The camera head tilts between two side supports, and I'd like one design to serve both sides. Forty a year.

Take the tilt axis as datum. The support stands on a level base plate 48 mm below it, 5 mm thick, and is screwed from underneath with M3 at 10 mm ahead of and behind the axis. It holds a flanged bearing of 8 x 16 x 5 mm, whose 18 x 1 mm flange lies on the inner side.

On one side a 20 mm gearmotor, on the other a 20 mm potentiometer, sits against the inner face, 28 mm behind the axis. Each has a 6 mm nose and two M2.5 threads, 7 mm above and below its shaft. A gear turns beside the support, from 7.5 mm outward of the inner face. On the motor's side its 12 mm hub, on the tilt axis, starts 5.2 mm outward of that face, and the hub's 15 mm circlip 6.7 mm. The largest gear force is 40 N. A cover swings round the axis, with its rear wall 45.5 mm from it and its roof 31.5 mm above.

Bearing bore and motor seat must keep their 28 mm distance for the gears to mesh, so both are cut in one setting from 6 mm 6061-T6. Milling suits 40 a year.

The bearing is pressed into a bore of 15.99 mm, with its flange on the inner face. The bore goes right through at that size: on the motor's side the gear's hub turns 0.8 mm deep in it, 1.2 mm clear of the bearing. A 6 mm hole takes the motor's or potentiometer's nose. The M2.5 holes are countersunk from both faces: whichever side the piece goes to, the screw heads sink below the outer face and clear the gear. Each countersink is 1.35 mm deep, which leaves 3.3 mm of metal between them.

The foot is 34 mm deep and has two M3 threads, 9 mm deep, in its edge. The arm reaches 39 mm to the rear, and its farthest corner stays about 40 mm from the axis, inside the swinging cover. The top ends 13.4 mm above the axis. A gear force of 40 N is slight for this section; room and screws set its size.

The model, in FreeCAD:

```python
"""Yoke upright."""

import math
import FreeCAD as App
import Part
from FreeCAD import Vector

TILT_Z = 1298
B688 = (8, 16, 5, 10.6)
CHAMFER = 0.5
RING_GRIP = 0.01
TILT_GEARS = (0.8, 50, 20)  # module, teeth of wheel and pinion
TILT_REACH = TILT_GEARS[0] * (TILT_GEARS[1] + TILT_GEARS[2]) / 2
TILT_SHAFT = (4, 18, 14, 2.5)
YOKE_Z = 1245
YOKE_T = 5
YOKE_HALF = 17
UPRIGHT_T = 6
UPRIGHT_FEET = 10
UPRIGHT_R = 13
PITCH = {2.5: 0.45, 3: 0.5, 4: 0.7, 5: 0.8, 6: 1, 8: 1.25, 10: 1.5}
CLEAR = {2.5: 2.9, 3: 3.4, 4: 4.5, 5: 5.5, 6: 6.6, 8: 9, 10: 11}
SUNK = {2.5: 5.6, 3: 6.72, 4: 8.96}  # countersinks for ISO 10642
SIDES = (1, -1)


def rounded(corners):
    """A face through corners (x, y, radius), which run either way round."""
    spots = [Vector(x, y, 0) for x, y, r in corners]
    runs = []
    for k, at in enumerate(spots):
        into = (at - spots[k - 1]).normalize()
        out = (spots[(k + 1) % len(spots)] - at).normalize()
        turn = math.atan2(into.cross(out).z, into.dot(out))
        inward = Vector(-into.y - out.y, into.x + out.x, 0).normalize()
        r = corners[k][2]
        reach = r * math.tan(abs(turn) / 2)
        middle = at + inward * math.copysign(r / math.cos(turn / 2) - r, turn)
        runs.append((at - into * reach, middle, at + out * reach))
    edges = []
    for before, run in zip(runs[-1:] + runs, runs):
        edges.append(Part.LineSegment(before[2], run[0]).toShape())
        edges.append(Part.Arc(*run).toShape())
    return Part.Face(Part.Wire(edges))


def turned(outside, inside=()):
    """A turned piece, from its (diameter, z) outside and inside, both from the low end up."""
    inside = list(inside) or [(0, outside[0][1]), (0, outside[-1][1])]
    points = [Vector(d / 2, 0, z) for d, z in [*outside, *inside[::-1]]]
    section = Part.Face(Part.makePolygon(points + points[:1]))
    return section.revolve(Vector(0, 0, 0), Vector(0, 0, 1), 360)


def plain(d, low, high, c=CHAMFER):
    """One diameter with a chamfer at each end; a negative chamfer for a bore."""
    return [(d - 2 * c, low), (d, low + abs(c)), (d, high - abs(c)), (d - 2 * c, high)]


def bore(d, length):
    """The room of a bore from z = 0 up, with a lead-in at each end."""
    return turned(plain(d, 0, length, -CHAMFER))


def tapped(d, depth):
    """The room of a blind tapped hole from z = 0 down, with its deeper tap drill."""
    core, deep = tap_drill(d), depth + 3 * PITCH[d]
    return turned([(0, -deep - 0.3 * core), (core, -deep), (core, -depth), (d, -depth), (d, 0)], [(0, 0)])


def tap_drill(d):
    return round(d - PITCH[d], 2) if d != 8 else 6.8


TILT_SEAT_D = B688[1] - RING_GRIP
UPRIGHT_LOW = YOKE_Z + YOKE_T - TILT_Z
UPRIGHT_PLAN = [(-YOKE_HALF, UPRIGHT_LOW, 0.5), (YOKE_HALF, UPRIGHT_LOW, 0.5), (YOKE_HALF, -20, 6), (TILT_REACH + 11, -9, 8), (TILT_REACH + 11, 11, 10), (-UPRIGHT_R, UPRIGHT_R + 1, 12), (-YOKE_HALF, -24, 20)]
TILT_UNIT_SCREWS = [(TILT_REACH, end * TILT_SHAFT[2] / 2) for end in SIDES]


def make_yoke_upright():
    """Lies flat on z = 0, the tilt axis at the origin; x runs to the rear and y upward."""
    upright = rounded(UPRIGHT_PLAN).extrude(Vector(0, 0, UPRIGHT_T))
    upright = upright.cut(Part.makeCylinder(6 / 2, UPRIGHT_T + 2, Vector(TILT_REACH, 0, -1)))
    upright = upright.cut(bore(TILT_SEAT_D, UPRIGHT_T))
    for x, y in TILT_UNIT_SCREWS:
        upright = upright.cut(Part.makeCylinder(CLEAR[2.5] / 2, UPRIGHT_T + 2, Vector(x, y, -1)))
        for way in SIDES:
            sink = Part.makeCone(SUNK[2.5] / 2, 0, SUNK[2.5] / 2, Vector(x, y, UPRIGHT_T * (way > 0)), Vector(0, 0, -way))
            upright = upright.cut(sink)
    for way in SIDES:
        hole = tapped(3, 9)
        hole.Placement = App.Placement(Vector(way * UPRIGHT_FEET, UPRIGHT_LOW, UPRIGHT_T / 2), App.Rotation(Vector(1, 0, 0), 90))
        upright = upright.cut(hole)
    return upright.removeSplitter()


result = make_yoke_upright()
Part.show(result)
```
